Should a dust bag leak or tear, something must catch the dirt before it reaches the 800 W motor below. That is this part's job, in the emptying tower of a robot vacuum.

It lies on the bag chamber's floor, over a round grille whose 4.8 mm holes extend to a radius of 28.8 mm. A wall 9 mm high surrounds the grille, 70 mm across inside at the foot and 70.2 mm at the top, with a 1 mm fillet at its foot. The bag hangs 11 mm above the floor. All the motor's air passes through, and if the part clogs, suction reaches 18 kPa.

Owners take it out by hand from above to clean it, so it needs to stay put without tools. 100,000 a year.

Air must pass easily while dust stays behind, which suits open-cell foam. It can also be shaken out and put back.

The disc is 72 mm across, 2 mm more than its seat at the foot and 1.8 mm more near the top, so that it grips the wall. Soft foam this thick is die-cut to about ±0.8 mm. With a disc of 70.4 mm, a small one, at 69.6 mm, would lie loose and leave a gap for dust to slip round; with 72 mm even a small one, at 71.2 mm, is 1 mm wider than the seat's top. Being soft, it also gives way over the fillet at the foot. At 8 mm thick it stays 1 mm below the wall's top and 3 mm clear of the bag.

Fully clogged, it would be pressed down with 18 kPa × 38.5 cm² = 69 N. The grille beneath carries that, so the foam needs no frame. A plain disc is cut from sheet on a steel-rule die, and either face may lie upward.

The part in FreeCAD (millimetres):

```python
"""Motor filter."""

import FreeCAD as App
import Part
from FreeCAD import Vector

foam = Part.makeCylinder(72 / 2, 8)  # 2 mm wider than its seat, so that even one cut small grips the wall

result = foam
Part.show(result)
```
